A robot's wrist is bent by a hollow shaft along the forearm that turns a mitre gear on the crossing axis. A second drive runs through its middle. Distances count back from where the axes cross.

- Mate: 24 teeth, module 2, 20°, at 90°.
- Outside: ball bearings 30 × 55 × 13 mm at 35 and 79 mm, with a 31 mm spacer between their inner rings and a shim before the first, drawn as 0.5 mm and chosen from 0.3 to 0.7 mm to set the gear; a 30 mm lip seal from 96 to 103 mm.
- Inside: a 12 mm shaft in bearings 12 × 28 × 8 at 22 mm and 12 × 21 × 5 at 70 mm, with a seal 12 × 19 × 5 at 64 mm. The last two go in from behind.
- That shaft's own mitre gear has heel corners at radius 18.4 (15.6 mm back) and 13.9 (20.1 mm back).
- Drive: a splined socket, module 0.8, 35 teeth, 25°, from 114 to 139 mm.
- 23 N m peak, 1,460 rpm; 400 a year.

Gear, bearing seats and spline are one piece, because any joint between them would need radial room that the inner shaft takes. It is 16MnCr5, turned, with milled mitre teeth and a hobbed spline, then carburised and ground on its seats.

The head is dished at 45°, so the inner gear turns inside it with about 1.5 mm clear. The first small bearing sits right under the teeth. Behind it the bore narrows to 17 mm, then steps out to the seal and the thin bearing. From there on it is 22 mm, so both pass in from the rear.

At peak the teeth carry about 23 / 0.021 = 1,100 N. The thinnest tube is the neck where the hob runs out, 25.8 mm outside and 22 mm inside, with 14 MPa of shear.

A shoulder at 34.5 mm takes the shim, and a circlip groove at 92 mm holds the rear bearing. The groove is 1.8 mm wide and ends at 93.8 mm. With a 0.7 mm shim the 1.5 mm circlip reaches 34.5 + 0.7 + 13 + 31 + 13 + 1.5 = 93.7 mm, and would not go into the usual 1.6 mm groove, which ends at 93.6 mm. With a 0.3 mm shim the circlip has 0.5 mm of play, which does no harm, because the teeth always push the gear back onto its shim.

The part in FreeCAD (millimetres):

```python
"""Mitre quill."""

import math

import FreeCAD as App
import Part
from FreeCAD import Vector


def polar(r, angle):
    return r * math.cos(math.radians(angle)), r * math.sin(math.radians(angle))


class Gear:
    def __init__(self, module, teeth, z0, z1, angle=20):
        self.module = module
        self.teeth = teeth
        self.z0 = z0
        self.z1 = z1
        self.angle = angle

    @property
    def r(self):
        return self.module * self.teeth / 2

    @property
    def tip(self):
        return self.r + self.module

    @property
    def root(self):
        return self.r - 1.25 * self.module

    @property
    def backlash(self):
        """Taken off each tooth."""
        return max(0.05 * self.module, 0.04)


LEAD_IN = 0.5
TIGHT = 0.005
BEARINGS = {"61801": (12, 21, 5), "6001": (12, 28, 8)}
SEALS = {"Mitre": (12, 19, 5)}  # shaft, bore, width
CIRCLIPS = {30: (28.6, 1.5, 3.5, 5)}  # DIN 471: groove, thickness, width, lugs
BIG_MITRE = Gear(2, 24, 25.5, 24 * math.sqrt(2))
SHIM, THICK_SHIM = 0.5, 0.7  # as drawn, and the thickest that may be chosen
SMALL_BEARINGS = (22, 70)
SMALL_SEAT = BEARINGS["6001"][1] / 2 - TIGHT
SMALL_SHOULDER = 12.5
FRONT_SEAT, REAR_SEAT = [(z, z + BEARINGS["6001"][2]) for z in SMALL_BEARINGS]
THIN_SEAT, THIN_CLIP, QUILL_BORE = BEARINGS["61801"][1] / 2 - TIGHT, REAR_SEAT[0] + BEARINGS["61801"][2], 8.5
MITRE_SEAL_END, MITRE_SEAL_SEAT = REAR_SEAT[0] - 1, SEALS["Mitre"][1] / 2 - TIGHT  # a lip seal in front of the thin bearing keeps the mitre gears' grease out of the drive shafts behind
MITRE_SEAL_Z = MITRE_SEAL_END - SEALS["Mitre"][2]
QUILL_BEARINGS = (35, 79)
QUILL_CLIP = 92
QUILL_NECK = 105
QUILL_END = 138
QUILL_SPLINE = Gear(0.8, 35, 114, QUILL_END, 25)


def turned(profile):
    """A (radius, z) profile revolved about z."""
    points = [Vector(r, 0, z) for r, z in profile]
    face = Part.Face(Part.makePolygon(points + points[:1]))
    return face.revolve(Vector(0, 0, 0), Vector(0, 0, 1), 360)


def clip_groove(d, z, play=0.1):
    """A DIN 471 groove whose side next to the held part is at z; it is wider than the circlip by 'play'."""
    groove, thickness = CIRCLIPS[d][:2]
    ring = Part.makeCylinder(d / 2 + 1, thickness + play, Vector(0, 0, z))
    return ring.cut(Part.makeCylinder(groove / 2, thickness + play, Vector(0, 0, z)))


def half_tooth(r, pitch_r, gear, thinner):
    """Half the angle that an involute tooth takes at radius r."""
    involute, angle = lambda a: math.tan(a) - a, math.radians(gear.angle)
    return (math.pi * gear.module / 2 - thinner) / (2 * pitch_r) + involute(angle) - involute(math.acos(min(pitch_r * math.cos(angle) / r, 1)))


def gap_wire(left, right):
    """The outline of a gap between two flanks, each an arc through three points from the root up."""
    return Part.Wire([
        Part.Arc(*left).toShape(),
        Part.LineSegment(left[2], right[2]).toShape(),
        Part.Arc(*right[::-1]).toShape(),
        Part.LineSegment(right[0], left[0]).toShape(),
    ])


def all_round(shape, gear):
    """The gap on +x repeated between all the teeth."""
    return [shape.rotated(Vector(0, 0, 0), Vector(0, 0, 1), (k + 0.5) * 360 / gear.teeth) for k in range(gear.teeth)]


def tooth_gaps(gear):
    """All that the hob takes from a blank; a tooth stands on +x."""
    root, over = gear.root, gear.tip + 0.15 * gear.module
    side = [(r, 180 / gear.teeth - math.degrees(half_tooth(r, gear.r, gear, gear.backlash))) for r in (root, (root + 0.01 + over) / 2, over)]
    left, right = ([Vector(*polar(r, hand * a), gear.z0 - 0.01) for r, a in side] for hand in (1, -1))
    shape = Part.Face(gap_wire(left, right)).extrude(Vector(0, 0, gear.z1 - gear.z0 + 0.02))
    return all_round(shape, gear)


def cone_point(gear, distance, height):
    """(radius, z) on a mitre gear: 'distance' from the apex, 'height' over the pitch cone as it is at the heel."""
    height *= distance / gear.z1
    return (distance + height) / math.sqrt(2), (distance - height) / math.sqrt(2)


def mitre_flank(gear):
    """One side of a mitre's gap on the back cone, from the root up: (half width, height over the pitch cone)."""
    radii = [gear.z1 + k * gear.module for k in (-1.25, -0.1, 1.15)]
    angles = [math.pi * gear.module / (2 * gear.z1) - half_tooth(r, gear.z1, gear, gear.backlash) for r in radii]
    return [(r * math.sin(a), r * math.cos(a) - gear.z1) for r, a in zip(radii, angles)]


def mitre_gaps(gear):
    """The straight gaps of a mitre gear whose apex is the origin; a tooth stands on +x."""
    sections = []
    for distance in (gear.z0 - 0.5, gear.z1 + 0.5):
        left, right = [], []
        for u, v in mitre_flank(gear):
            r, z = cone_point(gear, distance, v)
            half_width = u * distance / gear.z1
            left.append(Vector(r, half_width, z))
            right.append(Vector(r, -half_width, z))
        sections.append(gap_wire(left, right))
    return all_round(Part.makeLoft(sections, True, True), gear)


def mitre_rim(gear):
    """A mitre blank from under the root at the toe, over the tips, to under the root at the heel."""
    m = gear.module
    return [cone_point(gear, gear.z0, -2.2 * m), cone_point(gear, gear.z0, m), cone_point(gear, gear.z1, m), cone_point(gear, gear.z1, -2.2 * m)]


def spline_end(spline, neck):
    """A shaft's profile from the neck behind its spline to its end."""
    r = spline.root - 0.1
    return [(r, neck), (r, spline.z0), (spline.tip, spline.z0), (spline.tip, spline.z1 - spline.module), (spline.r, spline.z1)]


def big_mitre_head():
    """The dished head, in which the small mitres turn."""
    rim = mitre_rim(BIG_MITRE)
    return [(sum(rim[0]) - SMALL_BEARINGS[0], SMALL_BEARINGS[0]), *rim[1:]]


def quill_blank():
    (dish, *head), shoulder, rear, back = big_mitre_head(), FRONT_SEAT[1], REAR_SEAT[0], QUILL_BEARINGS[0] - SHIM
    return [(SMALL_SEAT, sum(dish) - SMALL_SEAT), *head, (18.5, head[-1][1]), (18.5, back), (15 + TIGHT, back), (15 + TIGHT, QUILL_NECK - 1), (QUILL_SPLINE.tip, QUILL_NECK), *spline_end(QUILL_SPLINE, QUILL_NECK),
            (11, QUILL_END), (11, THIN_CLIP + LEAD_IN), (THIN_SEAT, THIN_CLIP), (THIN_SEAT, rear), (MITRE_SEAL_SEAT + 0.2, rear), (MITRE_SEAL_SEAT, MITRE_SEAL_END), (MITRE_SEAL_SEAT, MITRE_SEAL_Z),
            (QUILL_BORE, MITRE_SEAL_Z), (QUILL_BORE, shoulder + 1), (SMALL_SHOULDER, shoulder + 1), (SMALL_SHOULDER, shoulder), (SMALL_SEAT, shoulder)]


quill = turned(quill_blank())
quill = quill.cut(mitre_gaps(BIG_MITRE))
quill = quill.cut([clip_groove(30, QUILL_CLIP, 0.1 + THICK_SHIM - SHIM), *tooth_gaps(QUILL_SPLINE)])  # the circlip goes in behind the thickest shim too

result = quill.removeSplitter()
Part.show(result)
```
